- Holds a pedal's binding frame to its aluminium body, four to a frame.
- Frame: 2 mm hardened steel, with a 4.3 mm hole countersunk at 90 degrees to 6.6 mm.
- Body: M4 x 0.7 thread right through 15 mm, with a 0.8 mm lead-in at each mouth. A second screw of the same kind comes in from the other face, so each has half the depth.
- The shoe's sole passes close over the head.
- Load: about 200 N of pull each when the rider pulls up, and sideways shaking as the heel twists, which friction under the frame must resist.
- Mud and salt; taken out when a binding is replaced, often with dirt in the drive.
- 400,000 a year.

Halfway through the body lies 9.5 mm below the frame's top. A 9 mm screw stays half a millimetre short of it, so opposite screws end 1 mm apart. Nearly 6 mm of full thread is left in the aluminium, about one and a half diameters.

The 200 N of pull is small; clamping is what counts, since the frame must not creep under the heel's twist. I therefore use 23MnB4 hardened to class 10.9, which allows a firm preload from an M4.

The head is countersunk, 6.2 mm across, and stands only 0.1 mm above the frame, out of the sole's way. A six-lobe socket, no. 10, grips better than a small hexagon in so shallow a head; it is 1.3 mm deep. Heading and thread rolling suit 400,000 a year, and zinc plating follows.

The model, in FreeCAD:

```python
"""Frame screw."""

from math import cos, hypot, radians, sin
import FreeCAD as App
import Part
from FreeCAD import Vector

SCREW_D = 4


def polar(r, angle):
    return r * cos(radians(angle)), r * sin(radians(angle))


COUNTERSINK_D = 6.6
SCREW_HEAD_D, LOBES_DEPTH = 6.2, 1.3
SCREW_L = 9
SCREW_HEAD = [(SCREW_D / 2, (SCREW_D - COUNTERSINK_D) / 2), (SCREW_HEAD_D / 2, (SCREW_HEAD_D - COUNTERSINK_D) / 2),
              (SCREW_HEAD_D / 2, 0.1), (0, 0.1)]
SIX_LOBES = [polar(1.74 if k % 2 else 0.92, 30 * k) for k in range(12)]


def shank(length, d=SCREW_D):
    return [(0, -length), (0.4 * d, -length), (d / 2, 0.1 * d - length)]


def upright_edges(shape, r_min, r_max):
    return [e for e in shape.Edges
            if e.BoundBox.ZLength > LOBES_DEPTH / 2
            and r_min < hypot(e.CenterOfMass.x, e.CenterOfMass.y) < r_max]


edge = shank(SCREW_L) + SCREW_HEAD

lobes = [Vector(x, y, edge[-1][1]) for x, y in SIX_LOBES]
drive = Part.Face(Part.makePolygon(lobes + lobes[:1])).extrude(Vector(0, 0, -LOBES_DEPTH))
# lobe tips
drive = drive.makeFillet(0.25, upright_edges(drive, 1.5, 2))
# valleys between the lobes
drive = drive.makeFillet(0.55, upright_edges(drive, 0, 1))

profile = [Vector(x, 0, z) for x, z in edge]
screw = Part.Face(Part.makePolygon(profile + profile[:1])).revolve(Vector(0, 0, 0), Vector(0, 0, 1), 360)

result = screw.cut(drive)
Part.show(result)
```
